The right elevator of a small drone: the hinged rear edge of its tail. 100 are needed a year. Sizes in mm, from the hinge line, starting at the inboard end.

- It sits in a rounded cove 134.2 long. The cove's radius round the hinge is 3.67 inboard and 3.05 outboard.
- It turns ±35° on a carbon rod of 1.5 that is held in the tail at both sides of the cove.
- Its trailing edge has to line up with the tail's, 33.3 behind the hinge inboard and 32.7 outboard.
- A control horn, 1.5 thick with a tab 4.4 wide, goes through it from below, 3 from the inboard end. The tab starts 4.7 behind the hinge.
- The servo can put 0.15 N m on the horn at stall, and 0.17 at full deflection; air load at 15 m/s is about 0.01 N m.
- Play at the hinge shows up as wander in pitch, so keep it small.
- It sits far behind the balance point: keep it light.

Light and free of play are the two demands. The body is a hollow wedge with a 0.8 mm skin and a 0.9 mm trailing edge. Its round nose is centred on the hinge and leaves 0.5 mm in the cove at any angle.

For the hinge I use three knuckles of 4 mm. Only the end two guide the rod, with 1.55 mm bores that are drilled after printing. The middle one is opened to 1.8 mm, so that a slight bow in the part can't bind it.

All the servo's torque enters at the inboard end, so the first 5 mm are solid round the horn's slot, from the nose to just behind the tab. The slot is 1.8 x 4.7 mm, and the tab is glued in.

Sintered PA12 gives this closed wedge without a mould. It is built standing on end, so that the bores come out round. The powder leaves by the open ends and two windows in the nose.

The part in CadQuery (millimetres):

```python
"""Elevator right."""

import math
import cadquery as cq

SKIN = 0.8  # wall of wings and tail
EDGE = 0.9  # thickness of trailing edges
FIT = 0.3  # play of a printed socket on what it takes
TAIL_TE, TAIL_TAPER = 661.3, 0.058
TAIL_END = 171.5
TAIL_THICK = (6.6, 5)  # root and tip
ELEVATOR = ((626.4, 27.5), (619.3, 160.5))

HINGE_BORE = 1.8
KNUCKLE_BORE = 1.55
KNUCKLE = 4
HORN_THICK, HORN_TAB = 1.5, 4.4
ELEVATOR_HORN = (30.5, 4.7)


def between(a, b, share):
    return a + (b - a) * share


def about(middle, size):
    return middle - size / 2, middle + size / 2


def block(x, y, z):
    """A box between the limits given for each axis."""
    size = (x[1] - x[0], y[1] - y[0], z[1] - z[0])
    return cq.Workplane("XY").box(*size, centered=False).translate((x[0], y[0], z[0]))


def round_bar(d, start, end):
    """A bar along the hinge."""
    return cq.Workplane("XY", origin=(0, 0, start)).circle(d / 2).extrude(end - start)


# z runs outboard along the hinge, x aft and y down
(x0, y0), (x1, y1) = ELEVATOR
long = math.hypot(x1 - x0, y1 - y0)
sweep_sin, sweep_cos = (x0 - x1) / long, (y1 - y0) / long
radii = [between(*TAIL_THICK, y / TAIL_END) / 2 for _, y in ELEVATOR]
chords = [(TAIL_TE - TAIL_TAPER * y - x) * (sweep_cos + sweep_sin**2) for x, y in ELEVATOR]
horn, tab = round((ELEVATOR_HORN[0] - y0) / sweep_cos, 1), ELEVATOR_HORN[1]


def section(along, wall=0.0):
    """Outline of the wedge with its round nose, or of the room inside its wall."""
    radius, chord = between(*radii, along / long), between(*chords, along / long)
    lean = math.asin((radius - EDGE / 2) / chord)
    edge = 0.5 if wall else EDGE / 2
    radius -= wall
    chord = (radius - edge) / math.sin(lean)
    x, y = radius * math.sin(lean), radius * math.cos(lean)
    return (
        cq.Workplane("XY", origin=(0, 0, along))
        .moveTo(x, -y)
        .threePointArc((-radius, 0), (x, y))
        .lineTo(chord, edge)
        .lineTo(chord, -edge)
        .close()
        .val()
    )


def control_surface():
    """A hollow wedge with a round nose. Its rod runs in three knuckles; windows in the nose and the open ends let the powder out."""
    knuckles = [(-2, KNUCKLE), about(long / 2, KNUCKLE), (long - KNUCKLE, long + 2)]

    room = cq.Workplane(obj=cq.Solid.makeLoft([section(along, SKIN) for along in (-1, long + 1)], True))
    for span in knuckles:
        room = room.cut(block((-9, 2.4), (-9, 9), span))
    room = room.cut(block((-9, tab + HORN_TAB + 1.2), (-9, 9), (-3, horn + 2)))

    flap = cq.Workplane(obj=cq.Solid.makeLoft([section(along) for along in (0, long)], True)).cut(room)
    flap = flap.cut(round_bar(KNUCKLE_BORE, -2, long + 2))
    flap = flap.cut(round_bar(HINGE_BORE, knuckles[1][0] - 1, knuckles[1][1] + 1))
    for _, end in knuckles[:2]:
        flap = flap.cut(block((-9, 0), about(0, 4.1), (end + 3, end + 15)))
    return flap.cut(block((tab - FIT / 2, tab + HORN_TAB + FIT / 2), (-9, 9), about(horn, HORN_THICK + FIT)))


result = control_surface()
```
